A hollow plastic wing tip, 155 mm long, has to be joined to the end of a wing panel. We need the piece between them. The panel ends in a flat plywood rib that reaches 400 mm back from the leading edge. The tip's two half shells are 1.5 mm thick and slip over this piece; inside they are about 73 mm high at the thickest, with the wing's own section. A lead for the tip's light comes through the panel's rib 222 mm aft and 37 mm above the underside, in a 36 mm hole. At 3.8 g the tip lifts with about 180 N. It stays dry inside. Two per aircraft, 130 a year.

A flat rib bonded face to face on the panel's last rib gives the tip a rim to sit on. I cut it from 6 mm plywood, which bonds well to the wood beside it and gives the shells a 6 mm wide edge for adhesive. The outline follows the inside of the tip with 0.15 mm left for the bond.

It runs on inside the shells to their trailing edge, 557 mm back, with its rim bonded to them all the way. A rib that stopped at 406 mm, about where the panel's rib ends, would be too short to keep the tip dry: behind it the shells' inboard end would stand open over 151 mm, about 40 mm high at the front, and rain would get in. The panel has nothing that far aft to bond to, so there the shells alone hold the rib. Its tail runs out to about 2 mm high, and needs care until the shells are on.

A window 210 mm long and 34 mm high saves weight and passes the light's lead with room for its plug. Its corners have a 15 mm radius, so that no crack starts there. The wide face left round the window carries 180 N easily. The rib is laser-cut and varnished, which also keeps the rain out of the wood behind the panel.

CAD program (build123d, mm):

```python
"""Tip rib."""

import math
from functools import cache
from build123d import *

BOND = 0.15
THIN_PLY = 6
CHORD = 560
LAND = 1
WING_ARCS = [(260, 16), (14, 116), (90, 30), (350, 18), (1000, 15.2)]  # radius and angle, from the underside round the nose
TIP_ROWS = [(0, 0, 557, 0, 76.7), (45, 9, 555, 6, 75.5), (90, 42, 549, 19.5, 73.5), (128, 110, 538, 35, 72), (153, 210, 524, 45, 72.5)]
TIP_WALL = 1.5
TIP_EDGE = 5.5
Y = Vector(0, 1, 0)
Z = Vector(0, 0, 1)
CUT = Mode.SUBTRACT


def sin(degrees):
    return math.sin(math.radians(degrees))


def cos(degrees):
    return math.cos(math.radians(degrees))


def window(u0, u1, v0, v1, r=0):
    with BuildSketch() as sketch:
        with Locations(((u0 + u1) / 2, (v0 + v1) / 2)):
            RectangleRounded(abs(u1 - u0), abs(v1 - v0), r) if r else Rectangle(abs(u1 - u0), abs(v1 - v0))
    return sketch.sketch


def skin_arcs(arcs, inset):
    """Start, middle and end of each arc of a skin, with the leading edge at 0 and the underside at 0."""
    at, heading, out, front = Vector(0, 0), 0, [], 0
    for radius, angle in arcs:
        centre = at + Vector(sin(heading), cos(heading)) * radius
        out.append([centre - Vector(sin(h), cos(h)) * (radius - inset) for h in (heading, heading + angle / 2, heading + angle)])
        if heading <= 90 < heading + angle:
            front = centre.X - radius
        heading += angle
        at = centre - Vector(sin(heading), cos(heading)) * radius + Vector(-cos(heading), sin(heading)) * LAND
    return [[p - Vector(front, 0) for p in arc] for arc in out]


WING_T = skin_arcs(WING_ARCS, 0)[-1][0].Y


def wing_points(edge):
    """Points round the wing's section from underneath, with a trailing edge that thick."""
    arcs = [Edge.make_three_point_arc(*arc) for arc in skin_arcs(WING_ARCS, 0)]
    points = [Vector(y, 0) for y in (CHORD, 480, 400, 300, 200, 130, 95)]
    nose, thirds = (90 - WING_ARCS[0][1]) / WING_ARCS[1][1], (0, 1 / 3, 2 / 3)
    points += [arc @ t for arc, ts in zip(arcs, (thirds, (0, nose / 2, nose, (1 + nose) / 2), thirds, thirds, (0, 0.25, 0.5, 0.75))) for t in ts]
    return points + [arcs[-1] @ 1, Vector(480, 22 + edge / 2), Vector(CHORD, edge)]


def wing_curve(points, ring):
    """The curve through a ring that was made from those points."""
    steps = [0.0]
    for a, b in zip(points, points[1:]):
        steps.append(steps[-1] + (b - a).length)
    return Edge.make_spline(ring, parameters=steps)


def wing_loft(points, rings, trailing_edges):
    """A smooth solid along x through such rings, each closed by its trailing edge."""
    curves, cuts = [wing_curve(points, ring) for ring in rings], [0, 5, len(points) - 7, -1]  # underside, nose, upper side
    return Solid.make_loft([Wire([*[curve.trim(ring[a], ring[b]) for a, b in zip(cuts, cuts[1:])], edge]) for curve, ring, edge in zip(curves, rings, trailing_edges)])


NOSE_RISE = (min(wing_points(0), key=lambda p: p.X).Y - TIP_EDGE / 2) / CHORD  # slope of the chord line


def tip_row(t):
    """A row of the wing tip; between two listed ones it lies on the smooth curve through them all."""
    rows = range(len(TIP_ROWS))
    shares = [math.prod((t - k) / (i - k) for k in rows if k != i) for i in rows]
    return [sum(share * size for share, size in zip(shares, column)) for column in zip(*TIP_ROWS)]


TIP_STEPS = [k / 2 for k in range(2 * len(TIP_ROWS) - 1)]


def tip_chord(row, y):
    """The point at y on that row's chord line."""
    return Vector(row[0], y, row[3] + TIP_EDGE / 2 + (CHORD - y) * NOSE_RISE)


def tip_outline(t):
    """Points round a section of the wing tip. The sections thin out, but for their trailing edge."""
    points, row = wing_points(TIP_EDGE), tip_row(t)
    (y0, y1), thin = row[1:3], (row[4] - row[3]) / WING_T
    heights = [p.Y - tip_chord(TIP_ROWS[0], p.X).Z for p in points]
    return [tip_chord(row, y0 + p.X * (y1 - y0) / CHORD) + Z * (high * thin + math.copysign((1 - thin) * TIP_EDGE / 2, high) * (p.X / CHORD) ** 2)
            for p, high in zip(points, heights)]


def tip_rings(wall):
    """Sections of the wing tip, or of the room that lies one wall inside it, and their round trailing edges."""
    rings, trailing_edges = [], []
    for t in TIP_STEPS:
        ring, inside = tip_outline(t), []
        for at, before, after, outboard in zip(ring, ring[:1] + ring, ring[1:] + ring[-1:], tip_outline(t + 0.01)):
            inward, along = (after - before).cross(outboard - at).normalized(), (outboard - at) / (outboard - at).X
            inside.append(at + (inward - along * inward.X) * wall)
        bulge = Y * (TIP_EDGE / 2 * abs(inward.Z) - wall) * along.length
        rings.append(inside)
        trailing_edges.append(Edge.make_bezier(inside[-1], inside[-1] + bulge, inside[0] + bulge, inside[0]))
    return rings, trailing_edges


@cache
def tip_loft(wall=0.0):
    return wing_loft(wing_points(TIP_EDGE), *tip_rings(wall))


def section_on(body, plane):
    cut = body & Face.make_rect(6000, 6000, plane)
    face = plane.to_local_coords(cut.faces()[0])
    return face if face.normal_at().Z > 0 else -face


with BuildPart() as rib:
    with BuildSketch(Plane.YZ):
        add(section_on(tip_loft(TIP_WALL + BOND), Plane.YZ.offset(THIN_PLY)))  # right to the trailing edge, to keep the rain out
        add(window(120, 330, 16, 50, 15), mode=CUT)
    extrude(amount=THIN_PLY / 2, both=True)

result = rib.part
```
